Each drive wheel of a small robot has a three-stage spur gearbox. One double gear serves as both middle shafts, so two identical pieces run in each of two gearboxes.

- Every stage: module 0.6, 20 degrees, centres 18.6 mm apart, reduction 49:13. The driving pinion before it has 13 teeth with +0.3 profile shift; the gear after it has 49 with -0.3.
- It turns on a fixed 2 mm steel pin, in 9.4 mm between faces.
- Successive stages lie 4.5 mm further along; neighbouring large gears overlap in plan and must not touch.
- The last stage's gear is 4.5 mm wide and delivers 0.35 N m, 0.6 at peak.
- Speed: up to 1,140 rpm, both ways.
- Greased once, for life; fine dust outside.
- Quantity: 1,200,000 a year.

With 1.2 million a year, the piece has to leave the mould finished. Acetal suits it: it slides well on a steel pin and needs no bush.

Ratio and centres fix 49 teeth on the wheel and 13 on the pinion. A plain 13-tooth pinion would be undercut, so it is shifted out by 0.3 and the wheel in by the same, which keeps the centres at 18.6 mm.

The hardest mesh is the last: 0.6 N m / 14.7 mm = 41 N at peak. The pinion is therefore 5.8 mm long and covers the whole 4.5 mm gear. Its teeth see roughly 45 MPa at peak, so their life is to be tested. Sharp corners at the roots would raise that stress further, so all teeth have a root radius of 0.15 mm. It fits under the 0.21 mm of clearance at the mating tips. The wheel, more lightly loaded, is 3.2 mm wide, which nominally leaves 1.3 mm to the next large gear.

A ring 1.2 mm deep is sunk into the wheel's face. It leaves a 2 mm web, so that the rim shrinks evenly and stays round. The 2.2 mm bore runs freely, and the 9 mm length leaves 0.4 mm of end play.

The gap between neighbouring large gears sets the wheel's width. End play can bring two of them together by 0.4 mm, and the bore's 0.2 mm of play, over the 8.4 mm between its chamfers, lets each rim lean by 0.2 / 8.4 x 15.06 = 0.36 mm, which makes 0.72 mm where two rims cross. Wheels 4 mm wide would lie only 0.5 mm apart, 0.62 mm too little, and could touch. At 3.2 mm they lie 1.3 mm apart, and at worst 1.3 - 0.4 - 0.72 = 0.18 mm is left.

The part in CadQuery (millimetres):

```python
"""Wheel cluster."""

import math
import cadquery as cq


def sin(a):
    return math.sin(math.radians(a))


def cos(a):
    return math.cos(math.radians(a))


def tan(a):
    return math.tan(math.radians(a))


def polar(r, angle):
    return (r * cos(angle), r * sin(angle))


LEAD_IN = 0.3  # chamfer at the mouth of seats and bores
SHIFT = 0.3
PIN_D = 2
HEAVY, PINION, GEAR = 0.6, 13, 49  # module and teeth of the wheel gearboxes
ROOT_R = 0.15  # radius at the roots of the teeth
LEVEL_STEP = 4.5


def ring(profile):
    """A profile of (radius, z) points revolved about z."""
    return cq.Workplane("XZ").polyline(profile).close().revolve(360, (0, 0, 0), (0, 1, 0))


def flank(module, count, shift, play):
    """Points (radius, angle from the tooth's middle) up one flank of a tooth; the first three round its root."""
    pitch = module * count / 2
    base, root, tip = pitch * cos(20), pitch - module * (1.25 - shift), pitch + module * (0.9 + shift)
    involute = lambda r: math.tan(math.acos(base / r)) - math.acos(base / r)
    half = lambda r: math.degrees((module * (math.pi / 2 + 2 * shift * tan(20)) - play) / (2 * pitch) + involute(pitch) - involute(r))
    foot = root + ROOT_R
    low, bend = max(base, foot), math.degrees(ROOT_R / foot)
    heel = [(foot - ROOT_R * sin(a), half(low) + bend * (1 - cos(a))) for a in (90, 45, 0)]
    points = [(r, half(r)) for r in (low, 0.6 * low + 0.4 * tip, tip)]
    return heel + (points if root < base - 0.2 else points[1:])


def teeth(module, count, shift=0, play=0.06, z=0):
    """A spur gear's outline at the height z, with a tooth on +x."""
    side = flank(module, count, shift, play)
    outline = cq.Workplane("XY", origin=(0, 0, z))
    for k in range(count):
        middle = 360 * k / count
        up = [polar(r, middle - a) for r, a in side]
        down = [polar(r, middle + a) for r, a in reversed(side)]
        outline = outline.lineTo(*up[0]) if k else outline.moveTo(*up[0])
        for i, run in enumerate((up, down)):
            if i:
                outline = outline.lineTo(*run[0])  # across the tip
            outline = outline.threePointArc(run[1], run[2])
            if len(run) > 5:
                outline = outline.lineTo(*run[3])
            outline = outline.threePointArc(run[-2], run[-1])
    return outline.close()


def dish(outer, inner, z0, z1):
    """A ring-shaped recess that keeps a gear's web and rim even."""
    return ring([(inner / 2, z0), (outer / 2, z0), (outer / 2 - 0.3, z1), (inner / 2 + 0.3, z1)])


def bore(d, z0, z1):
    """A through hole with a lead-in at both ends."""
    r = d / 2
    return ring([
        (0, z0), (r + LEAD_IN, z0), (r, z0 + LEAD_IN),
        (r, z1 - LEAD_IN), (r + LEAD_IN, z1), (0, z1),
    ])


module = HEAVY
wheel = GEAR
pinion = PINION
wheel_w = 3.2  # keeps large gears apart when they lean
width = 2 * LEVEL_STEP

result = (
    teeth(module, wheel, -SHIFT).extrude(wheel_w)
    .cut(dish(module * (wheel - 9), module * (pinion + 2), 0, wheel_w - 2))
    .union(teeth(module, pinion, SHIFT, z=wheel_w).extrude(width - wheel_w))
    .cut(bore(PIN_D + 0.2, 0, width))
)
```
